- Passes drive from shaft to shaft in a pallet shuttle, always 1:1, with up to two separate chains side by side.
- 4,800 a year, all alike.
- Chain: 06B-1, pitch 9.525 mm, plates 8.2 high, 13.5 wide overall. The connecting link's clip adds 3.3 on one side, always the one away from the sprocket's bearing.
- Some shafts are 109.54 mm apart, with no room for a tensioner.
- Shaft: 25 mm with an 8 x 7 mm key; 28 mm long where the torque is highest.
- One face bears on a 6205 bearing, on the drive shaft a 6005, and may touch only its inner ring. A wall stands 41 mm from that face.
- On one shaft nothing clamps the sprocket endwise.
- Peak torque is 45 N m, reversing. Dusty, lightly oiled.

The fixed shaft distance decides the teeth. It equals 11.5 pitches, so two runs take 23 links, and an odd tooth number makes the total even. Seventeen teeth give a 40-link chain that needs no tensioner, provided it is changed at 1 % of wear.

The rows stand 18.35 mm apart; chain and clip need 16.8. Between them the hub is 41 mm across, which clears the link plates by 0.9 mm. The first row lies 10 mm from the bearing face, and a 31 mm nose touches only the inner ring.

I turn the body from C45 bar, mill each row from its own side and induction harden the teeth for wear. At 45 N m the 28 mm key bears about 60 MPa.

An M4 set screw opposite the keyway holds the sprocket where nothing clamps it. It sits in the boss, away from the hardened teeth.

CAD program (build123d, mm):

```python
"""Travel sprocket."""

from functools import cache
from math import acos, atan2, cos, dist, pi, radians, sin, sqrt, tan
from typing import NamedTuple
from build123d import *

BOTH = (-1, 1)
LEAD = 0.5                                  # lead-in on shaft ends, bores and seats
PITCH = {2.5: 0.45, 3: 0.5, 4: 0.7, 5: 0.8, 6: 1, 8: 1.25, 10: 1.5}
TAP_DRILL = {2.5: 2.05, 3: 2.5, 4: 3.3, 5: 4.2, 6: 5, 8: 6.8, 10: 8.5}
KEYS = {20: (6, 6, 3.5), 22: (6, 6, 3.5), 25: (8, 7, 4), 30: (8, 7, 4)}   # DIN 6885 by shaft: wide, high, sunk


class Chain(NamedTuple):
    """Roller chain to ISO 606."""
    pitch: float
    roller: float
    tooth: float
    inner: float
    wide: float
    high: float
    strands: tuple = (0,)

    def radius(self, teeth):
        return self.pitch / 2 / sin(pi / teeth)

    def tip(self, teeth):
        return round(2 * self.radius(teeth) + 0.54 * self.roller, 1)

    def relief(self):
        """How wide and how high each side of a tooth is rounded off, with one pitch for the radius."""
        wide = round(0.13 * self.pitch, 2)
        return wide, sqrt(wide * (2 * self.pitch - wide))


TRAVEL_CHAIN = Chain(9.525, 6.35, 5.3, 5.72, 13.5, 8.2)     # 06B-1; its clip stands out 3.3
AXLE_D = 25
TEETH, SPROCKET_LONG, ROWS = 17, 31, (10, 28.35)


def wraps(circles):
    """For each circle of a belt: itself, the next, the direction in which the belt meets it, and the angle of wrap."""
    pairs = list(zip(circles, circles[1:] + circles[:1]))
    out = [atan2(b[1] - a[1], b[0] - a[0]) - acos((a[2] - b[2]) / dist(a[:2], b[:2])) for a, b in pairs]
    return [(a, b, came, (leaves - came) % (2 * pi) - 2 * pi * (a[2] < 0)) for (a, b), came, leaves in zip(pairs, out[-1:] + out, out)]


def on_circle(circle, angle):
    return circle[0] + circle[2] * cos(angle), circle[1] + circle[2] * sin(angle)


def wrapped(circles):
    """The face that a belt encloses round circles (x, y, r), taken anticlockwise; one with a negative radius presses on its back."""
    edges = []
    for a, b, came, wrap in wraps(circles):
        edges += [Edge.make_three_point_arc(*[on_circle(a, came + wrap * k / 2) for k in range(3)]), Edge.make_line(on_circle(a, came + wrap), on_circle(b, came + wrap))]
    return Face(Wire(edges))


class Bore(NamedTuple):
    """A machined hole: drill, tap, ream, a seat that is bored, or a slot."""
    kind: str
    at: tuple
    along: tuple
    d: float
    depth: float
    pilot: float = 0        # how deep a blind hole is drilled; 0 goes through
    sink: float = 0         # countersink, across
    step: tuple = ()        # counterbore: across, deep
    run: float = 0          # how far a slot goes on along Y


def tapped(size, points, along, depth, blind=True):
    return [Bore("tap", p, along, size, depth, blind * round(depth + 2.5 * PITCH[size], 1)) for p in points]


def cut_bores(bores):
    """Takes the holes out of the part that is being built."""
    tools = []
    for b in bores:
        if b.run:
            tools.append(Solid.extrude(Pos(b.at) * Pos(Y=b.run / 2) * Rot(Z=90) * oval(b.run + b.d, b.d), Vector(b.along) * b.depth))
            continue
        r = b.d / 2
        mouth = [(b.step[0] / 2, 0), (b.step[0] / 2, b.step[1]), (r, b.step[1] + max(b.sink / 2 - r, 0))] if b.step else [(b.sink / 2, 0), (r, b.sink / 2 - r)] if b.sink else [(r, 0)]
        core = {"tap": TAP_DRILL.get(b.d, 0), "ream": round(b.d - 0.2, 1)}.get(b.kind, b.d) / 2
        tip = [(core, b.depth), (core, b.pilot), (0, b.pilot + core / tan(radians(59)))] if b.pilot else [(0, b.depth)]
        section = Face(Wire.make_polygon([(x, 0, z) for x, z in dict.fromkeys([(0, 0), *mouth, (r, b.depth), *tip])]))
        tools.append(Plane(b.at, z_dir=b.along) * Solid.revolve(section, 360, Axis.Z))
    add(tools, mode=Mode.SUBTRACT)


def stepped(*steps, inside=False, start=0, lead=LEAD):
    """A turned contour as (diameter, z) from steps (diameter, length), with a lead-in on each outer corner."""
    way, z, points = -1 if inside else 1, start, []
    for k, (d, length) in enumerate(steps):
        before, after = (j not in range(len(steps)) or way * (d - steps[j][0]) > 4 * lead for j in (k - 1, k + 1))
        points += [(d - 2 * way * lead, z), (d, z + lead)] if before else [(d, z)]
        z += length
        points += [(d, z - lead), (d - 2 * way * lead, z)] if after else [(d, z)]
    return points


def revolved(outer, inner=()):
    """Adds a turned body about Z to the part that is being built."""
    inner = inner or [(0, outer[0][1]), (0, outer[-1][1])]
    revolve(Face(Wire.make_polygon([(d / 2, 0, z) for d, z in [*outer, *reversed(inner)]])), Axis.Z)


def oval(long, wide):
    return wrapped([(k * (long - wide) / 2, 0, wide / 2) for k in BOTH])


def keyway_top(d):
    return d / 2 + KEYS[d][1] - KEYS[d][2] + 0.3


def cut_keyway(d, long):
    """The broached keyway of a hub, on its +X side."""
    Box(keyway_top(d), KEYS[d][0], 3 * long, align=(Align.MIN, Align.CENTER, Align.CENTER), mode=Mode.SUBTRACT)


def tooth_gap(chain, teeth):
    """Half of the gap on +X of a sprocket, midway between ISO 606's smallest and largest: root, end of the seat, a point of the flank, tip; then both radii."""
    r, tip, d = chain.radius(teeth), chain.tip(teeth) / 2, chain.roller
    seat, flank = round(0.505 * d + 0.069 * d ** (1 / 3) / 2, 2), round((0.12 * (teeth + 2) + 0.008 * (teeth ** 2 + 180)) * d / 2, 1)
    seating = radians(130 - 90 / teeth)
    edge, centre = (Vector(on_circle((r, 0, reach), pi - seating / 2)) for reach in (seat, seat + flank))
    turn = atan2(centre.Y, centre.X) - acos((tip ** 2 + centre.length ** 2 - flank ** 2) / (2 * tip * centre.length))
    crest = Vector(on_circle((0, 0, tip), turn))
    return Vector(r - seat, 0), edge, centre + ((edge + crest) / 2 - centre).normalized() * flank, crest, seat, flank


def cut_gaps(edges, teeth, long):
    """Cuts the gap between two teeth, drawn from tip to tip on +X, all round the part that is being built."""
    a, b = edges[0] @ 0, edges[-1] @ 1
    gap = Face(Wire([*edges, *Wire.make_polygon([b, b * 1.1, a * 1.1, a], close=False).edges()]))
    tool = Solid.extrude(Pos(Z=-1) * gap, (0, 0, long + 2))
    add([tool.rotate(Axis.Z, 360 * k / teeth) for k in range(teeth)], mode=Mode.SUBTRACT)


def cut_sprocket_teeth(chain, teeth, long):
    root, edge, flank, crest, *_ = tooth_gap(chain, teeth)
    flip, arc = lambda p: Vector(p.X, -p.Y), Edge.make_three_point_arc
    cut_gaps([arc(flip(crest), flip(flank), flip(edge)), arc(flip(edge), root, edge), arc(edge, flank, crest)], teeth, long)


def cut_side_relief(chain, teeth, middles):
    """Rounds off both sides of the rims at those heights, to lead the link plates in."""
    (wide, high), tip = chain.relief(), chain.tip(teeth) / 2
    for z, k in [(middle + k * chain.tooth / 2, k) for middle in middles for k in BOTH]:
        with BuildSketch(Plane.XZ, mode=Mode.PRIVATE) as section:
            with BuildLine():
                RadiusArc((tip - high, z), (tip, z - k * wide), k * chain.pitch)
                Polyline((tip, z - k * wide), (tip + 1, z - k * wide), (tip + 1, z + k), (tip - high, z + k), (tip - high, z))
            make_face()
        revolve(section.sketch.faces(), Axis.Z, mode=Mode.SUBTRACT)


NOSE = [(31, 0), (31, 1), (38, 1)]          # a boss that ends so bears on a bearing's inner ring alone
BOSS_D = NOSE[-1][0]


def rims(chain, teeth, waist, middles):
    """The contour over toothed rims at those heights, with the waist between them."""
    tip, half = chain.tip(teeth), chain.tooth / 2
    return [p for z in middles for p in ((waist, z - half), (tip, z - half), (tip, z + half), (waist, z + half))][1:-1]


WAIST = 41
TRAVEL_SPROCKET = ([*NOSE, (BOSS_D, ROWS[0] - TRAVEL_CHAIN.tooth / 2), *rims(TRAVEL_CHAIN, TEETH, WAIST, ROWS)], stepped((AXLE_D, SPROCKET_LONG), inside=True))
TRAVEL_SPROCKET_BORES = tapped(4, [(-BOSS_D / 2, 0, 4.5)], (1, 0, 0), (BOSS_D - AXLE_D) / 2 + 0.5, blind=False)   # in the soft boss, across from the key


def sprocket(profile, chain, teeth, middles, keyed_on=0, bores=()):
    """Its teeth are induction hardened."""
    long = profile[0][-1][1]
    with BuildPart() as part:
        revolved(*profile)
        cut_side_relief(chain, teeth, middles)
        cut_sprocket_teeth(chain, teeth, long)
        if keyed_on:
            cut_keyway(keyed_on, long)
        if bores:
            cut_bores(bores)
    return part.part


@cache
def make_travel_sprocket():
    return sprocket(TRAVEL_SPROCKET, TRAVEL_CHAIN, TEETH, ROWS, AXLE_D, TRAVEL_SPROCKET_BORES)


result = make_travel_sprocket()
```
